Three insulated wires, each 1.4 mm across and lying side by side, leave a servo through its end wall. They need a part that seals the exit against splashes, keeps them from bending sharply at the wall, and passes a tug on the lead to the case.

The exit is an open notch in a plastic wall 2.75 mm thick. It is 5.8 mm wide and 3.6 mm deep below the seam. When the screws are tightened, the underside of the metal case closes it from above, over the outer 1.8 mm of the wall's thickness. The seam's rubber ring, 0.8 mm thick in a groove 0.6 mm deep, crosses the notch there. The wires' centres lie 1.9 mm below the seam. The wires are threaded through before they are soldered to the board. Grease and fuel may reach the outside. Yearly quantity: 20,000.

Sealing and flexing both ask for rubber, and grease and fuel make it NBR. It is pressed in a mould, with a sliding blade to form the wires' way.

The neck fills the notch. At 6.3 × 4.1 mm it is 0.5 mm oversize each way, so closing the case squeezes it against all four sides and on to the wires over the outer 1.8 mm, where the seam's ring also presses on its top. It is 2.85 mm long for a 2.75 mm wall.

Inside the wall, a flange 7.8 mm wide and 1 mm thick cannot pass the notch, so it keeps the boot in the wall when the lead is pulled. Outside, the boot starts at 6.6 mm wide, which stops it from being pushed in. It tapers over 5.4 mm to 5.8 × 3.2 mm, so it grows softer away from the wall and spreads the bend.

The way through is three 1.4 mm holes, side by side and joined by a 0.7 mm slot.

The holes are no tighter than the wires, so without glue only the squeezed neck would grip them. At about 0.8 MPa on 19 mm² of insulation, with a friction of 0.5, that holds some 8 N, and a hand's tug of 20 N would slide the wires and pull on their solder joints. The wires are therefore glued into the boot along the neck and flange, 3.85 mm, with a flexible cyanoacrylate. The tug then puts 0.5 MPa on 40 mm² of bond, and a sound bond on NBR commonly holds until the rubber tears, at over 1 MPa.

Before they are soldered, the wires are threaded 4 mm too far, wetted next to the flange and drawn back. This keeps the glue out of the taper, which has to bend. The lead's designer is asked for PVC insulation, as silicone or PTFE would not take the glue.

The model, in build123d:

```python
"""Lead boot. Its origin lies on the case's end wall, at the lower seam."""

from build123d import *

LOW_SEAM = 9.6
EDGE_R = 0.4
BOTTOM_WALL = 2.75
BOOT_L, BOOT_H, BOOT_ROOT_W, BOOT_TIP = 5.4, 3.6, 6.6, (5.8, 3.2)
BOOT_NECK_W, BOOT_SQUEEZE, BOOT_FLANGE = 5.8, 0.5, (1, 7.8)
WIRE_D, WIRE_WEB, WIRE_Z = 1.4, 0.7, 7.7
END_PLAY = 0.1


def across(x, z):
    return Plane((x, 0, z), x_dir=(0, 1, 0), z_dir=(1, 0, 0))


def wire_way():
    with BuildSketch(across(0, WIRE_Z - LOW_SEAM)) as way:
        Rectangle(2 * WIRE_D, WIRE_WEB)
        with GridLocations(WIRE_D, 0, 3, 1):
            Circle(WIRE_D / 2)
    return way.sketch


with BuildPart() as boot:
    for x, size in ((0, (BOOT_ROOT_W, BOOT_H)), (-BOOT_L, BOOT_TIP)):
        with BuildSketch(across(x, -BOOT_H / 2)):
            RectangleRounded(*size, EDGE_R)
    loft()
    # The neck, which the case screws squeeze in its notch, and the inner flange, which keeps the boot from being pulled out
    with Locations((0, 0, -BOOT_H / 2)):
        Box(BOTTOM_WALL + END_PLAY, BOOT_NECK_W + BOOT_SQUEEZE, BOOT_H + BOOT_SQUEEZE, align=(Align.MIN, Align.CENTER, Align.CENTER))
    with Locations((BOTTOM_WALL + END_PLAY, 0, 0)):
        Box(*BOOT_FLANGE, BOOT_H, align=(Align.MIN, Align.CENTER, Align.MAX))
    # The wires are glued in along the neck and flange only, so that the taper still bends
    extrude(wire_way(), amount=BOOT_L, both=True, mode=Mode.SUBTRACT)

result = boot.part
```
